- Sits between a prosthetic socket plate and the lock plate of the wearer's socket, and keeps them apart.
- Datum: the socket plate's upper face, z = 0, and the centre of its screw pattern.
- Socket plate: 70 × 50 mm, with a round bulge 56 mm across in the middle. Two M4 cap heads, 7 mm across and 4 mm high, stand on it at x = ±30.5.
- Four M6 screws on a 36 mm square stand 15 mm out of the socket plate. They must still catch at least 6 mm of thread in the lock plate. Its threads are 8 mm deep, and the solid socket lies behind them.
- Lock plate: 63 mm across, flat underneath; it must clear the cap heads.
- The liner's locking pin comes down on the axis and needs a free way of 15 mm.
- Load: 1,200 N of weight and up to 150 N m of bending, shared with the screws.
- 3 a year, used indoors.

The job is distance under clamping, so a plain plate will do. 6061-T6 is enough: 1,200 N on more than 2,000 mm² is under 1 MPa, and 150 N m adds about 8 MPa at the edge. The outline and the centre hole are laser-cut. The screw holes are narrower than the plate is thick, so they are drilled.

Thickness lies between two limits. The cap heads need more than 4 mm, but the screws need at least 15 − 8 = 7 mm, or they run against the socket before they clamp. For their 6 mm of thread they allow at most 15 − 6 = 9 mm. At 8 mm the heads have 4 mm of air above them and the M6 screws catch 7 mm of thread.

The plate is 52 mm long, so its ends stop 30.5 − 3.5 − 26 = 1 mm short of the cap heads. Its 50 mm width matches the socket plate beside the bulge. The 20 mm hole in the middle gives the locking pin 2.5 mm all round, and four 6.6 mm holes pass the screws.

The model, in CadQuery:

```python
"""Spacer plate."""

import cadquery as cq

CLEAR = {2.5: 2.9, 3: 3.4, 4: 4.5, 5: 5.5, 6: 6.6}
ADAPTER_SQUARE = 36  # four-hole prosthetic adapter: M6 on a 36 mm square
SPACER, SPACER_T, SPACER_R, SPACER_BORE = (52, 50), 8, 6, 20


def corners(x, y):
    return [(i * x / 2, j * y / 2) for i, j in ((1, 1), (-1, 1), (-1, -1), (1, -1))]


ADAPTER_BOLTS = corners(ADAPTER_SQUARE, ADAPTER_SQUARE)

result = (
    cq.Workplane("XY")
    .box(*SPACER, SPACER_T, centered=(True, True, False))
    .edges("|Z")
    .fillet(SPACER_R)
    .faces(">Z")
    .workplane(origin=(0, 0, SPACER_T))
    .hole(SPACER_BORE)  # clears the liner's locking pin
    .faces(">Z")
    .workplane(origin=(0, 0, SPACER_T))
    .pushPoints(ADAPTER_BOLTS)
    .hole(CLEAR[6])
)
```
